On a cross shaft in a pool cleaner, a bevel gear slides on 6 mm hexagon bar and must be kept from creeping inward into its mate. This part holds it off the spur gear's hub.

Measure along the shaft from the hub's flat end, 9.3 mm across. The bevel gear's front face, 9.6 mm across, stands at 28.0 in its right mesh. Behind it, after a gap of 0.1 mm, comes the hub of a second bevel gear, which is screwed to the shaft's end and takes its thrust. Leave about 0.2 mm of float between the spur gear's hub and the front face at 28.0.

An upright shaft ends below, at 20.5; the head of its end screw comes within 5.1 mm of our axis while it turns. Everything here turns at 90 rpm, under water with some grit and no grease. Tooth thrust goes the other way, so 30 N covers knocks. Yearly need: 200,000.

This is a distance and nothing more, so a length of tube will do. It needs no hexagon of its own, since it can turn with the shaft or slip on it without harm.

The bar measures 6.93 mm over its corners; a bore of 7.2 slides over them. Outside, 9 mm stays within both end faces and passes the screw head below with 0.6 mm to spare. That leaves a 0.9 mm wall, or 23 mm² of section, and 30 N gives only 1.3 MPa.

The length is 27.8 mm in a space of 28.0, which gives the float asked for. With the 0.1 mm behind it, the bevel gear can move 0.3 mm in all.

Extruded acetal tube suits the wet, unlubricated contact and doesn't swell much. It only has to be sawn to length, so the part needs no mould.

The model, in CadQuery:

```python
"""Transfer spacer."""

import cadquery as cq

END_FLOAT = 0.2
DRIVE_BEARING = (10, 22, 6)
SCRUBBER_Y = 83.5
GEAR_SEAT_Y = 57
MITRE_FRONT = 7.5

TUBE_D, TUBE_WALL = 9, 0.9
TRANSFER_SPACER = (GEAR_SEAT_Y + DRIVE_BEARING[2] + END_FLOAT / 2, SCRUBBER_Y + MITRE_FRONT - END_FLOAT / 2)


def span(ends):
    return ends[1] - ends[0]


ends = TRANSFER_SPACER

spacer = (
    cq.Workplane("XY")
    .circle(TUBE_D / 2)
    .circle(TUBE_D / 2 - TUBE_WALL)
    .extrude(span(ends))
)

result = spacer
```
